Stray fields from a vacuum pump must be kept from an electron beam above it, yet gas must still flow down into the pump. This cover closes the top of a magnetic sleeve, 220 mm outside and 218 mm inside, to which it is welded. Centred on the axis, it lies between two O-rings of 158 mm bore and 7 mm cord, which seal on both its faces, and a ring of 149 mm bore is welded beneath. Four clamping claws, 22 mm wide and 90° apart, pass it just outside the 180 mm flanges. Pegs of 1.5 mm on the neighbouring spacer rings, 92.5 mm from the axis, need room in the same openings. It should also catch dropped hardware. 400 a year.

Shielding a steady field with little weight calls for mu-metal. Everything here is an outline in flat sheet, so I laser cut it from 1 mm, with no bends. It is annealed after welding, since heat and handling spoil its permeability.

The middle is a mesh of hexagons, 9.5 mm across at 11 mm pitch. Webs of 1.5 mm stay wider than the sheet is thick, and (9.5/11)² = 75% of the mesh is open. Small screws still pass; finer holes would hold back more gas.

Hole centres stay within 69 mm of the axis, so the mesh ends at the welded ring's bore. Beyond it a plain land runs out to 91.45 mm and gives both O-rings an unbroken seat. Outside that, four windows 50 mm wide let the claws through and clear the pegs by 0.3 mm. The rim between the windows reaches 220 mm, to meet the sleeve.

CAD program (CadQuery, mm):

```python
"""Shield lid."""

from math import cos, hypot, pi
import cadquery as cq

RING_DOT_R = 92.5
PEG_D = 1.5
SHIELD_D = 220
SHEET = 1
WINDOW_W = 50
WINDOWS = 4
MESH_R, MESH_AF, MESH_PITCH = 69, 9.5, 11

span = range(-MESH_R // MESH_PITCH - 1, MESH_R // MESH_PITCH + 2)
mesh = [(i * MESH_PITCH * cos(pi / 6), (j + i % 2 / 2) * MESH_PITCH) for i in span for j in span]

hub = cq.Workplane("XY").circle(RING_DOT_R - PEG_D / 2 - 0.3).extrude(SHEET)
lid = (
    cq.Workplane("XY")
    .circle(SHIELD_D / 2)
    .extrude(SHEET)
    .polarArray(MESH_R + WINDOW_W / 2, 0, 360, WINDOWS)
    .rect(WINDOW_W, WINDOW_W)
    .cutThruAll()
    .union(hub)
    .pushPoints([centre for centre in mesh if hypot(*centre) < MESH_R])
    .polygon(6, MESH_AF / cos(pi / 6))
    .cutThruAll()
)

result = lid
```
